Armour box around a small robot's right shoulder motor; it also holds the arm on. Datum: x outward from the robot's middle, y rearward, z up from the floor.

- Chest side: x 10.2.
- End plate: closes the box at x 20.0. Its corners (y, z) are (−6.5, 39.8), (6.5, 39.8), (6.5, 57), (−2.5, 57), (−6.5, 53.3).
- Frame: a 7.3 mm motor sleeve on the shoulder axis (y 1.5, z 49.5) to x 15.05; a rib at x 13.8, reaching y 5.85 and down to z 40.45, with an M1.2 pilot facing forward at y −5.0, z 43.6.
- Arm: a 7.8 mm cup turns on that axis. An M1.2 × 3 screw at x 18.6, from behind and 20° above level, must end 3.25 mm from the axis and bears 9 N sideways.
- Back cover: M1.2 screw at x 18.4, z 42.2, entering 2.8 mm from y 6.5.
- Waist block: 1.2 mm pegs from below at x 15.8, y 1.3 and 5.1.

20 a year.

The box must slide sideways over a motor sleeve and a rib, so it is a shell: 0.6 mm walls, fully open outward, with most of its inner wall cut away. Resin printing makes it with all its bosses in one piece, and it is painted.

The inside walls clear the frame's rib by 0.05 mm, so the rib guides the box. The front screw's head sinks 0.8 mm into a pad and ends 0.2 mm below the surface.

The arm's screw gets a slanted boss, 2.5 mm thick, through the rear wall. It starts 4.15 mm from the axis, which leaves the turning cup 0.25 mm. Its seat is at 6.25 mm, so the 3 mm screw ends at 3.25. That gives 2.1 mm of thread.

The back cover's screw cuts into a block inside the rear wall, with a pilot 3.4 mm deep. Of the two peg openings the rear one is round and places the waist block; the front one is a slot 1.7 mm long.

The model, in CadQuery:

```python
"""Side box right. It is drawn with x outward and mirrored at the end, so in the result outward is -x."""

import math
import cadquery as cq

WALL = 0.6
PEG_HOLE = 1.3
PEG_SLOT = 1.7  # length of the slot that takes the second peg of a pair
SCREW_HEAD = 1.8
SCREW_PILOT = 0.95
SCREW_CLEAR = 1.3
SCREW_BOSS = 2.8
PILOT_DEEP = 3.4
SLEEVE = 7.3
CUP_ROOM = 8.3
KEEPER_LONG = 3.0
KEEPER_TIP = 3.25
KEEPER_SEAT = KEEPER_TIP + KEEPER_LONG
SWING_Y = 1.5
SWING_Z = 49.5
SWING_KEEPER_X, SWING_KEEPER_ANGLE = 18.6, 20  # it comes from behind, this far above the level
BOX_X = (10.3, 20.0)
BOX_Y, BOX_Z = 6.5, (39.8, 57.0)
BOX = [(-BOX_Y, BOX_Z[0]), (BOX_Y, BOX_Z[0]), (BOX_Y, BOX_Z[1]), (-2.5, BOX_Z[1]), (-BOX_Y, 53.3)]
BOX_SCREW, BOX_SEAT_Y, BOX_PAD_Y = (13.8, 43.6), -5.7, -5.0
WAIST_Y = 3.2
WAIST_PEG = (15.8, 1.9)
BACK_SCREW = (18.4, 42.2)


def span(half):
    return (-half, half)


def block(xs, ys, zs):
    size = (xs[1] - xs[0], ys[1] - ys[0], zs[1] - zs[0])
    return cq.Workplane("XY").box(*size, centered=False).translate((xs[0], ys[0], zs[0]))


def rod_y(at, ends, d):
    """A round boss or hole along y, from ends[0] up to ends[1]."""
    return cq.Workplane("XZ", origin=(0, ends[0], 0)).center(*at).circle(d / 2).extrude(ends[0] - ends[1])


def pilot(start, way, deep, lead=0.1):
    """A screw hole with a lead-in at its start."""
    r = SCREW_PILOT / 2
    hole = cq.Workplane(obj=cq.Solid.makeCylinder(r, deep, start, way))
    return hole.union(cq.Workplane(obj=cq.Solid.makeCone(r + lead, r, lead, start, way)))


box = (
    cq.Workplane("YZ", origin=(BOX_X[0], 0, 0))
    .polyline(BOX).close()
    .extrude(BOX_X[1] - BOX_X[0])
    .faces(">X").edges().chamfer(0.12)  # seam at the end plate
)
room = (
    cq.Workplane("YZ", origin=(BOX_X[0] + WALL, 0, 0))
    .polyline(BOX).close()
    .offset2D(-WALL, "intersection")
    .extrude(BOX_X[1] - BOX_X[0] - WALL)
)
box = box.cut(room)
box = box.cut(block((BOX_X[0], BOX_X[0] + WALL), span(BOX_Y - WALL), (BOX_Z[0] + WALL, SWING_Z + SLEEVE / 2 + 0.1)))

box = box.union(rod_y(BOX_SCREW, (WALL - BOX_Y, BOX_PAD_Y), SCREW_BOSS + 0.4))
box = box.cut(rod_y(BOX_SCREW, (-BOX_Y, BOX_SEAT_Y), SCREW_HEAD + 0.1))
box = box.cut(rod_y(BOX_SCREW, (BOX_SEAT_Y, BOX_PAD_Y), SCREW_CLEAR))

box = box.union(
    block(
        (BACK_SCREW[0] - 1.4, BACK_SCREW[0] + 1.1),
        (BOX_Y - PILOT_DEEP - WALL, BOX_Y - WALL),
        (BOX_Z[0] + WALL, BACK_SCREW[1] + 1.4),
    )
)
box = box.cut(pilot(cq.Vector(BACK_SCREW[0], BOX_Y, BACK_SCREW[1]), cq.Vector(0, -1, 0), PILOT_DEEP))

# boss of the arm's keeper screw
tilt = math.radians(SWING_KEEPER_ANGLE)
keeper_way = cq.Vector(0, math.cos(tilt), math.sin(tilt))
keeper = cq.Vector(SWING_KEEPER_X, SWING_Y, SWING_Z)
boss = (
    cq.Workplane(cq.Plane(origin=keeper + keeper_way * (CUP_ROOM / 2), xDir=(1, 0, 0), normal=keeper_way))
    .circle((SCREW_BOSS - 0.3) / 2)
    .extrude(KEEPER_SEAT - CUP_ROOM / 2)
)
box = box.union(boss)
box = box.cut(pilot(keeper + keeper_way * KEEPER_SEAT, keeper_way * -1, KEEPER_SEAT))

# For a pair of pegs: the round hole places the piece, and the slot, which points at it, keeps the piece from turning.
floor = cq.Workplane("XY", origin=(WAIST_PEG[0], WAIST_Y, BOX_Z[0]))
box = box.cut(floor.pushPoints([(0, WAIST_PEG[1])]).circle(PEG_HOLE / 2).extrude(WALL))
box = box.cut(floor.pushPoints([(0, -WAIST_PEG[1])]).slot2D(PEG_SLOT, PEG_HOLE, 90).extrude(WALL))

result = box.mirror("YZ")
```
